Two 12 mm hydraulic hoses and two cables of 5 and 6 mm pass over the top of a forklift's inner mast stage on their way to the fork carriage, and must be turned from rising to falling without rubbing on each other. The wheel that does this runs on a fixed steel pin of 24.97 mm diameter between two plates 47 mm apart; seen from the pin's axis, the lines rise from a 32 mm hole centred 51 mm to the rear, and a cross-piece lies 85 mm above. It carries only the weight of the lines, under 100 N, makes about four slow turns per lift, gets no grease at −25 °C, and is needed 200 times a year.

Light load, slow turning and no grease suit acetal running straight on the steel pin. Pressure is only 100/(25 × 46) = 0.1 MPa, so a bearing would add cost and nothing else. The pulley is turned from a solid slug.

The bore is 25.2 mm, 0.23 mm larger than the pin. From 20 to −25 °C acetal shrinks about 0.12 mm across that bore, so it still turns freely.

The groove's floor has a 50 mm radius, which puts the hoses' centre line at 56 mm, close above the hole they rise from. With the hoses on, the outside is at 62 mm, well under the cross-piece.

The groove is 42 mm wide, between rims 9 mm high and 2 mm thick. The lines take 12 + 6 + 5 + 12 = 35 mm of it and come up bunched from a 32 mm hole; on a flat floor they would have 7 mm in which to wander, and would rub on each other. So three ribs, 1 mm thick and as high as the rims, part the groove into lanes of 13, 6.5, 6.5 and 13 mm. The hoses lie at the outside and the cables between them. The lanes are alike from both sides, so the pulley fits either way round. The width of 46 mm leaves 1 mm between the plates.

The designer of the lines' route is asked to lead them over the middles of their lanes: the hoses 14.5 mm to each side of the pulley's middle, 1.5 mm further out than now, and the cables 3.75 mm, 0.25 mm further out.

CAD program (CadQuery, mm):

```python
"""Hose pulley. The pin's axis, level on the truck, is z here; the origin is midway between the pulley's faces."""

import cadquery as cq

SHEAVE_R = 56
SHEAVE_PIN = 25
HOSE_D = 12
PULLEY_W = 46
RIB_T, RIB_ZS = 1, (-7.5, 0, 7.5)  # lanes of 13, 6.5, 6.5 and 13 for hose, cable, cable and hose


def tread(width, groove, root):
    """The outside of a flanged wheel's profile."""
    w, g, rim = width / 2, groove / 2, SHEAVE_R + 3
    return [(rim - 1, -w), (rim, 1 - w), (rim, -g), (root, -g), (root, g), (rim, g), (rim, w - 1), (rim - 1, w)]


w, b, root, rim = PULLEY_W / 2, (SHEAVE_PIN + 0.2) / 2, SHEAVE_R - HOSE_D / 2, SHEAVE_R + 3
result = (
    cq.Workplane("XZ")
    .polyline([(b + 0.5, -w), *tread(PULLEY_W, PULLEY_W - 4, root), (b + 0.5, w), (b, w - 0.5), (b, 0.5 - w)])
    .close()
    .revolve(360, (0, 0, 0), (0, 1, 0))
)
for z in RIB_ZS:  # as high as the rims, with rounded tips that don't cut the lines
    rib = (
        cq.Workplane("XY", origin=(0, 0, z - RIB_T / 2))
        .circle(rim)
        .circle(root - 1)
        .extrude(RIB_T)
        .edges(cq.selectors.RadiusNthSelector(-1))
        .fillet(0.4)
    )
    result = result.union(rib)
```
